Four lamps light the pipe ahead of an inspection crawler. This front plate holds their glasses against a lamp housing. Datum: the camera's roll axis on the housing's front face, x across, z up.
- Big glasses, 32 x 2.5, at x ±67.5, z 5.6; clear view 30.
- Small glasses, 26 x 2.5, at x ±50, z 36.5; clear view 24.
- Two gaskets, one a side, press on the back of the glasses. Each is 1 thick and lies in a recess 0.8 deep in the housing, and the plate itself must seat on metal.
- A round neck of 56 mm on the housing passes through on the roll axis.
- The housing's face spans x ±89.5 and z -33 to 57.5.
- Eight M4 threads in that face, for screws that go in by 7: at x ±35.7, z 52; x ±71, z 30.5; x ±78.3, z -16.2; x ±43.6, z -0.6.
- Pressure: 1 bar from outside, 0.5 bar from inside.
- Knocks from roots and pipe joints.
- Needed: 200 a year.

Water pushes the glasses back onto the gaskets, and the charge inside pushes them forward: 0.05 x 804 = 40 N on a big one. So each glass needs a ledge in front of it. The plate is 5 thick, 2.5 for the glass and 2.5 in front of it, and the ledge is about 1 wide all round.

Each window opens toward the front with a 2 mm bevel, so the rim cuts off less of the beam and holds less dirt. That thins the ledge to 0.5 at its edge and 1.5 at its root, which 40 N hardly loads. The squeezed gasket pushes harder than the charge, but even 1000 N, or 10 N per mm of rim, would bend the root with less than 30 MPa, and the alloy yields at about 275.

It is milled from 6061-T6 and anodised, with the outline of the housing and a 0.8 chamfer on its front edges. The hole for the neck is 56.3, a clearance of 0.15 all round. Eight countersunk M4 screws are spread round the lamps on both sides, so the gaskets are pressed evenly and nothing stands proud to catch roots.

The part in build123d (millimetres):

```python
"""Lamp cover. It lies on its back: z = 0 is the housing's face, z points forward, and y is the brief's z."""

import functools
from math import acos, sin, tan
from build123d import *

SIDES = (1, -1)  # the robot's left, then its right
X = Vector(1, 0, 0)
Z = Vector(0, 0, 1)
LEAD_IN = 0.5
CLEARANCE = {2: 2.4, 2.5: 2.9, 3: 3.4, 4: 4.5, 5: 5.5, 6: 6.6, 8: 9}
SUNK_HEAD = 2.24  # ISO 10642 head, in diameters
CARRIER_TOP = 57.5
LAMP_COVER_T = 5
GLASS_T = 2.5
NECK_R = 28
BIG_LAMP = (67.5, 5.6, 30)
SMALL_LAMP = (50, 36.5, 24)
LAMP_SCREWS = [(s * x, z) for s in SIDES for x, z in ((35.7, 52), (71, 30.5), (78.3, -16.2), (43.6, -0.6))]


def on_top(way, z, points):
    return [Plane((a, b, z), x_dir=X, z_dir=Z * way).location for a, b in points]


def mirrored(half):
    """An outline from its right half."""
    return [*half, *[(-p[0], *p[1:]) for p in half[::-1] if p[0]]]


def outline(*corners):
    """A face from corners (a, b) or (a, b, radius)."""
    points, ends, edges = [Vector(*c[:2]) for c in corners], [], []
    for k, (p, corner) in enumerate(zip(points, corners)):
        back, on = (points[k - 1] - p).normalized(), (points[(k + 1) % len(points)] - p).normalized()
        radius, half = corner[2] if len(corner) > 2 else 0, acos(max(-1, back.dot(on))) / 2
        reach = radius / tan(half)
        ends.append((p + back * reach, p + (back + on).normalized() * (radius / sin(half) - radius) if radius else None, p + on * reach))
    for k, (start, middle, end) in enumerate(ends):
        if (start - ends[k - 1][2]).length > 1e-6:
            edges.append(Edge.make_line(ends[k - 1][2], start))
        if middle is not None:
            edges.append(Edge.make_three_point_arc(start, middle, end))
    face = Face(Wire(edges))
    return face if face.normal_at().Z > 0 else -face


@functools.cache
def turned(*profile):
    """A solid of revolution about z from corners (r, z) or (r, z, radius)."""
    with BuildPart() as body:
        with BuildSketch(Plane.XZ):
            add(outline(*profile))
        revolve(axis=Axis.Z)
    return body.part


def tube(bore, outside, z0, z1, edge=0.0):
    r, s = bore / 2, outside / 2
    if not edge:
        return turned((r, z0), (s, z0), (s, z1), (r, z1))
    return turned((r + edge, z0), (s - edge, z0), (s, z0 + edge), (s, z1 - edge), (s - edge, z1), (r + edge, z1), (r, z1 - edge), (r, z0 + edge))


def cut(tool, places):
    with Locations(*places):
        add(tool, mode=Mode.SUBTRACT)


def holes(places, d, depth):
    cut(tube(0, d, -depth, 0), places)


def seats(places, d, depth, lead=LEAD_IN):
    """Bores with a lead-in."""
    cut(turned((0, 0), (d / 2 + lead, 0), (d / 2, -lead), (d / 2, -depth), (0, -depth)), places)


def sunk_holes(places, d, depth):
    head, r = SUNK_HEAD * d / 2, CLEARANCE[d] / 2
    cut(turned((0, 0), (head, 0), (r, r - head), (r, -depth), (0, -depth)), places)


def lamp_outline():
    return outline(*mirrored([(24, -33, 10), (44, -16, 6), (69, -16, 4), (76, -22, 5.5), (84.2, -22, 5.5), (84.2, -8.8, 5), (94.2, 5.4, 22), (59, CARRIER_TOP, 22)]))


def lamps():
    return [(s * x, z, d) for x, z, d in (BIG_LAMP, SMALL_LAMP) for s in SIDES]


with BuildPart() as cover:
    with BuildSketch():
        add(lamp_outline())
    extrude(amount=LAMP_COVER_T)
    chamfer(cover.faces().sort_by(Axis.Z)[-1].edges(), 0.8)
    seats(on_top(-1, 0, [(0, 0)]), 2 * NECK_R + 0.3, LAMP_COVER_T)
    for x, z, d in lamps():
        seats(on_top(1, LAMP_COVER_T, [(x, z)]), d, LAMP_COVER_T, 2)
        holes(on_top(-1, 0, [(x, z)]), d + 2.1, GLASS_T)
    sunk_holes(on_top(1, LAMP_COVER_T, LAMP_SCREWS), 4, LAMP_COVER_T)

result = cover.part
```
